Central frame of a slim model-aircraft servo. Datum: middle of its upper seam, x toward the motor, z up; all axes at y = 0; mm.

- Output, x -5.9: bush 3 x 2.5, top z -0.4, carrying 70 N. A 2-wide shaft rib, radius 2.5, sweeps z 0.6 to 2.15; stop it, against 0.42 N m, 70° either side of -x.
- Gear pins, lower ends z -2.5: 1.0 diameter at x -1.4, 0.8 at x 2.9. Gears rest at z -0.4 and -1.1; lowest wheels 6.76 across. On the 1.0 pin a 6.8 wheel also turns, from z 0.8 to 2.05.
- Motor, x 7.2: 7 diameter, front face z -1, pinion 2.9.
- Sensor on output axis: 6.2 wide, to x -2.3, top z -3.3.
- Board 12 x 6.8 x 0.8, centre x -2.9, underside z -10.4.
- Upper cover: recess 7.1 wide, half-round about the output.
- Lower cover: a tongue 3.9 wide, x -11.1 to -9.3, enters up to z -9.9.
- Cover screws, both faces: M1 at (±10.9, ±3.15), entering 2 maximum.
- Wing opening: 23.8 x 8.3.
- 5,000 a year.

One piece should hold all four axes, because the gear centres depend on them. It is milled from both sides in 6061-T6 and anodised. At 8 mm wide, the 7.02 motor bore leaves walls of 0.49.

- **Motor:** a 1 mm lip at the top of the bore sets its height; a 3.3 hole passes the pinion.
- **Gears:** two 7.0 wells clear the lowest wheels by 0.12; the stop posts, cut to the same round, clear the 6.8 wheel by 0.1. Pin seats are 0.01 under the pins, for a press fit.
- **Bush:** its 2.99 seat ends on a 0.4 shelf above the sensor's pocket.
- **Stops:** posts 1.8 high overlap the rib by 1.2. At a stall of 0.42 N m they would see about 200 MPa, so a hit at speed needs testing.
- **Cover:** a register 7.04 wide and 0.5 high leaves 0.03 a side.
- **Board:** it bears on ledges in a recess 0.9 deep.
- **Screws:** threads are 2.5 deep, past the screws' ends.

CAD program (build123d, mm):

```python
"""Middle case. Origin: the middle of the deck."""

import math
from build123d import *

LENGTH = 23.5
WIDTH = 8
CASE_R = 0.6
MIDDLE_H = 10.4
SEAM_BREAK, LEAD_IN = 0.08, 0.1
OUTPUT_X = -5.9
MOTOR_LIP = 1
MOTOR_BORE = 7.02
PINION_HOLE_D = 3.3
SCREW_X, SCREW_Y = 10.9, 3.15
SCREW_D = 1
SCREW_PITCH = 0.25
SCREW_TAPPED = 2.5
SCREW_DRILLED = 3.1
SCREW_PLACES = [(sx * SCREW_X, sy * SCREW_Y) for sx in (-1, 1) for sy in (-1, 1)]
CENTRES, LAST_CENTRES = 4.3, 4.5
PIN_B_X = OUTPUT_X + LAST_CENTRES
PIN_A_X = PIN_B_X + CENTRES
MOTOR_X = PIN_A_X + CENTRES
THIN_FACE = 0.45
GAP = 0.1
CAN_GAP = 0.15
MESH_1 = CAN_GAP - MOTOR_LIP
MESH_2 = MESH_1 + THIN_FACE + GAP
FLOOR_A, FLOOR_B = -MOTOR_LIP - GAP, MESH_2 - GAP
PIN_A_D = 0.8
PIN_B_D = 1
PIN_DEEP = 2.5
PRESS = 0.01
EDGE_BREAK = 0.05
LOWER_BUSH = (1.5, 3, 2.5)
LOWER_SEAT_D = LOWER_BUSH[1] - PRESS
NECK_D = 2
STOP_ANGLE = 70
CHAMBER_W = 7.1
CORNER_R = 1.6
REGISTER_H, REGISTER_PLAY, WELL_D = 0.5, 0.03, 7
POST_L, POST_H = 2, 1.8
BUSH_TOP, BUSH_WAY_D, TAIL_HOLE_D, DECK_T = FLOOR_B, PINION_HOLE_D, 2, 3.8
DECK_PIN_SEATS = [(PIN_B_X, PIN_B_D - PRESS, FLOOR_B, -PIN_DEEP), (PIN_A_X, PIN_A_D - PRESS, FLOOR_A, -PIN_DEEP)]
POT_D = 6.2
POT_REACH = 3.6
POT_R = 1.1
POT_SUNK = 0.5
POT_PLAY = 0.15
POT_TOP = POT_SUNK - DECK_T
BOARD_L, BOARD_W, BOARD_T, BOARD_R, BOARD_X, BOARD_PLAY = 12, 6.8, 0.8, 1.1, -2.9, 0.1
LEDGE, NOOK_END, NOOK_W = 0.3, -11.15, 4
DRILL_POINT = 118
UP = (Align.CENTER, Align.CENTER, Align.MIN)
DOWN = (Align.CENTER, Align.CENTER, Align.MAX)


def polar(radius, angle):
    return radius * math.cos(angle), radius * math.sin(angle)


def span(x0, x1, width, radius=0):
    """A rectangle from x0 to x1, centred in y."""
    with BuildSketch() as outline:
        with Locations(((x0 + x1) / 2, 0)):
            RectangleRounded(x1 - x0, width, radius) if radius else Rectangle(x1 - x0, width)
    return outline.sketch


def round_nosed(x, end, width, radius=0):
    """A half round about x, running on straight to end, where its corners are rounded."""
    with BuildSketch() as outline:
        with BuildLine():
            ThreePointArc((x, width / 2), (x - width / 2, 0), (x, -width / 2))
            Polyline((x, -width / 2), (end, -width / 2), (end, width / 2), (x, width / 2))
        make_face()
        if radius:
            fillet(outline.vertices().group_by(Axis.X)[-1], radius)
    return outline.sketch


def point_length(diameter):
    return diameter / 2 / math.tan(math.radians(DRILL_POINT / 2))


def drilled(diameter, depth):
    """A blind hole down from z = 0, with the drill's point."""
    with BuildPart() as hole:
        with BuildSketch(Plane.XZ):
            Polygon((0, 0), (0, -depth - point_length(diameter)), (diameter / 2, -depth), (diameter / 2, 0), align=None)
        revolve(axis=Axis.Z)
    return hole.part


def facing_down(x, z):
    return Location((x, 0, z), (180, 0, 0))


def rims(part, z):
    """The outer edges of the faces that lie level at z."""
    return [e for f in part.faces().filter_by(Plane.XY) if abs(f.center().Z - z) < 1e-6 for e in f.outer_wire().edges()]


def case_outline():
    return span(-LENGTH / 2, LENGTH / 2, WIDTH, CASE_R)


def register_outline():
    return round_nosed(OUTPUT_X, OUTPUT_X + POST_L, CHAMBER_W - 2 * REGISTER_PLAY)


def posts_outline():
    """The stop posts before the bush's seat and pin B's well part them: the lug sweeps up to their fronts."""
    apex = OUTPUT_X + NECK_D / 2 / math.sin(math.radians(STOP_ANGLE))
    back, side = polar(WIDTH, math.radians(STOP_ANGLE))
    with BuildSketch() as sweep:
        Polygon((apex, 0), (apex - back, side), (apex - WIDTH, 0), (apex - back, -side), align=None)
        fillet(sweep.vertices().sort_by(Axis.X)[-1], CORNER_R)
    with BuildSketch() as outline:
        add(register_outline())
        add(sweep.sketch, mode=Mode.SUBTRACT)
    return outline.sketch


def pot_outline(play=0):
    return round_nosed(0, POT_REACH + play, POT_D + 2 * play, POT_R + play)


def nook_outline(play=0):
    return span(NOOK_END + play, OUTPUT_X, NOOK_W - 2 * play, CORNER_R - play)


def cavity_pockets():
    """The pockets under the deck, each with its depth: the board's recess, the bay, its nook, the potentiometer's seat."""
    left, right, width = BOARD_X - BOARD_L / 2, BOARD_X + BOARD_L / 2, BOARD_W + 2 * BOARD_PLAY
    return [
        (span(left - BOARD_PLAY, right + BOARD_PLAY, width, BOARD_R), BOARD_T + BOARD_PLAY),
        (span(left + LEDGE, right - LEDGE, width, CORNER_R), MIDDLE_H - DECK_T),
        (nook_outline(), MIDDLE_H - DECK_T),
        (pot_outline(POT_PLAY).translate((OUTPUT_X, 0)), MIDDLE_H + POT_TOP),
    ]


with BuildPart() as case:
    extrude(case_outline(), -MIDDLE_H)
    chamfer(rims(case, -MIDDLE_H), SEAM_BREAK)
    extrude(register_outline(), REGISTER_H, dir=(0, 0, 1))
    extrude(posts_outline(), POST_H, dir=(0, 0, 1))
    for outline, depth in cavity_pockets():
        extrude(outline.translate((0, 0, -MIDDLE_H)), depth, dir=(0, 0, 1), mode=Mode.SUBTRACT)
    with Locations((OUTPUT_X, 0, POST_H)):
        add(drilled(BUSH_WAY_D, POST_H - BUSH_TOP), mode=Mode.SUBTRACT)
        Cylinder(LOWER_SEAT_D / 2, POST_H - BUSH_TOP + LOWER_BUSH[2], align=DOWN, mode=Mode.SUBTRACT)
        Cylinder(TAIL_HOLE_D / 2, POST_H + DECK_T, align=DOWN, mode=Mode.SUBTRACT)
    with Locations(facing_down(MOTOR_X, -MIDDLE_H)):
        CounterSinkHole(MOTOR_BORE / 2, MOTOR_BORE / 2 + LEAD_IN, MIDDLE_H - MOTOR_LIP, 90)
        Hole(PINION_HOLE_D / 2, MIDDLE_H)
    for x, d, mouth, floor in DECK_PIN_SEATS:
        with Locations((x, 0, mouth)):
            Cylinder(WELL_D / 2, POST_H - mouth, align=UP, mode=Mode.SUBTRACT)
            CounterSinkHole(d / 2, d / 2 + EDGE_BREAK, mouth - floor, 90)
            add(drilled(d, mouth - floor), mode=Mode.SUBTRACT)
    core = drilled(SCREW_D - SCREW_PITCH, SCREW_DRILLED)
    with Locations(Location(), facing_down(0, -MIDDLE_H)):
        with Locations(*SCREW_PLACES):
            Cylinder(SCREW_D / 2, SCREW_TAPPED, align=DOWN, mode=Mode.SUBTRACT)
            add(core, mode=Mode.SUBTRACT)

result = case.part
```
